Two hydraulic cylinders tilt the mast of a forklift truck. This cross member is what they pull and push against, inside the body above the battery.

- Spans between two side plates whose inner faces are 1,066 mm apart, and is fixed to both.
- The cylinders sit 325 mm either side of the centre. Their lugs stand on the front face, and their pins lie level with the member's mid-height.
- Each cylinder can push with 21.6 kN and pull with 13.8 kN, horizontally.
- Each side plate offers a strip 98 mm high at this place, from a door opening 45 mm below the pins to its own top edge 53 mm above them.
- Indoor use.
- 200 a year.

The load is horizontal bending from two points, each 208 mm from a side plate. Taking the ends as free to turn, 21.6 kN × 208 mm = 4.5 kN m.

A square hollow section of 80 × 80 × 6 mm has a section modulus of about 37,000 mm³, so it sees some 121 MPa. In S355 that leaves room for the welds of the lugs. The 80 mm height also sits inside the 98 mm strip, with 5 mm left below and 13 mm above for the weld.

A hollow section gives the lugs a flat face and needs only two saw cuts, at 1,066 mm. Since the pins are level with its middle, the cylinders don't twist it.

The model, in FreeCAD:

```python
"""Tilt beam. x = 0 is its left end, 533 mm from the centre; y and z start in the middle of the section, and the front face looks to +y."""

import FreeCAD as App
import Part
from FreeCAD import Vector


def rounded_bar(length, width, height, radius):
    """A bar along +x, centred in y and z, with its four long edges rounded."""
    bar = Part.makeBox(length, width, height, Vector(0, -width / 2, -height / 2))
    long_edges = [e for e in bar.Edges if abs(e.CenterOfMass.x - length / 2) < 1e-6]
    return bar.makeFillet(radius, long_edges)


def box_section(length, width, height, wall):
    """Cold-formed hollow section, EN 10219: the outer corner radius is twice the wall."""
    outer = rounded_bar(length, width, height, 2 * wall)
    inner = rounded_bar(length, width - 2 * wall, height - 2 * wall, wall)
    return outer.cut(inner)


HALF = 545  # to the outside of the side plates
PLATE = 12  # sides, walls and webs
INSIDE = HALF - PLATE
TILT_BEAM = (80, 80, 6)

result = box_section(2 * INSIDE, *TILT_BEAM)
Part.show(result)
```
